On a sliding length stop, two thumb screws hang a cursor plate below a ledge. This part fills the space between them, and moves with the cursor when it is zeroed.

Positions count from the midpoint between the screws:
- two M6 studs, at 11.25 mm to either side, pass through freely;
- the space between ledge and cursor plate is 8 mm high;
- a wall runs parallel to the studs' line, 8.3 mm from it, and the part must slide freely along it;
- the cursor's pointer, 38 mm to one side, must stay in view from above, and the cursor plate ends 22 mm to the other side;
- each screw clamps with about 420 N, and the plates must stay parallel.

It is seen and touched, in a dusty workshop. We need 1,500 a year.

The part only carries compression, so the choice is about flat, parallel faces and a finish that lasts in the hand. I mill it from 6061-T6 flat bar, tumble it and anodise it black.

It is 8 mm thick to fill the space, and 16 mm wide, which leaves 0.3 mm to the wall. At 44 mm long it ends flush with the cursor plate on one side and stops 16 mm short of the pointer on the other. That puts 10.75 mm of plate beyond each stud, a broad seat that keeps the cursor from rocking.

The holes are 6.6 mm, a clearance size for M6. The corners have a 2.5 mm radius and the edges a 0.7 mm chamfer, for the fingers that slide it.

CAD program (CadQuery, mm):

```python
"""Spacer plate."""

import cadquery as cq

CLEAR_D = 6.6
CORNER_R, EDGE = 2.5, 0.7
PLATE_W = 16
STUD_PITCH = 22.5
STUDS = [(-STUD_PITCH / 2, 0), (STUD_PITCH / 2, 0)]
SPACER_L, SPACER_T = 44, 8


def plate(length, width, thickness):
    """A plate on z = 0 with round corners and chamfered edges."""
    return (
        cq.Workplane("XY")
        .rect(length, width)
        .extrude(thickness)
        .edges("|Z")
        .fillet(CORNER_R)
        .faces("<Z or >Z")
        .edges()
        .chamfer(EDGE)
    )


blank = plate(SPACER_L, PLATE_W, SPACER_T)
holes = (
    cq.Workplane("XY")
    .pushPoints(STUDS)
    .circle(CLEAR_D / 2)
    .extrude(SPACER_T)
)

result = blank.cut(holes)
```
